A ground steel shaft of 3.96 mm runs lengthwise through each finger of a prosthetic hand and needs a bearing at both ends. Measured along the shaft from the joint's centre, a bevel gear on it ends at 5.7 mm with its back toward the bearing. The aluminium finger has a room of 10.4 mm bore down to a shoulder at 6.25 mm, and a 6 mm bore beyond. The shaft should keep about 0.2 mm of end play in all. It makes a quarter turn in a second, back and forth. With 50 N hanging 20 mm beyond the finger's outer joint, the bearing takes about 400 N across the shaft, and the gear also pushes it endways. Water can get in and nobody will oil it regularly. The yearly quantity is 1,600.

Slow quarter turns under 400 N suit a plain bearing, and there is no room for balls between a 4 mm shaft and a 6 mm bore. Phosphor bronze runs well on hardened steel and does not rust. It holds no oil of its own, so bore and flange get a water-resistant grease at assembly, kept off the gears' seats on the shaft. The bush is turned from bar and reamed to 4 mm, 0.04 mm over the shaft before it is pressed in.

Its body is 6.03 mm across, a 0.03 mm press fit, with a 0.3 mm chamfer to lead it in. Flange and body are 3.95 mm long together, so the pressure is 400 / (4 x 3.95) = 25 MPa.

An 8 mm flange takes the gear's end thrust and seats on the shoulder. It is 0.45 mm thick, so its face lies at 5.8 mm, 0.1 mm from the gear. Two such gaps make the 0.2 mm of end play.

CAD program (CadQuery, mm):

```python
"""Shaft bush. z runs along the shaft, away from the gear; z = 0 lies 5.75 mm from the joint's centre."""

import cadquery as cq

PRESS = 0.03
LEAD_IN = 0.3
BARREL_BORE = 6
SHAFT_D = 4

BUSH_FLANGE = 0.5
SHAFT_BUSH_SET_BACK = 0.05

bush = (
    cq.Workplane("XY", origin=(0, 0, SHAFT_BUSH_SET_BACK))
    .circle(8 / 2)
    .extrude(BUSH_FLANGE - SHAFT_BUSH_SET_BACK)
    .faces(">Z")
    .workplane()
    .circle((BARREL_BORE + PRESS) / 2)
    .extrude(4 - BUSH_FLANGE)
    .faces(">Z")
    .edges()
    .chamfer(LEAD_IN)
    .faces(">Z")
    .workplane()
    .hole(SHAFT_D)
)

result = bush
```
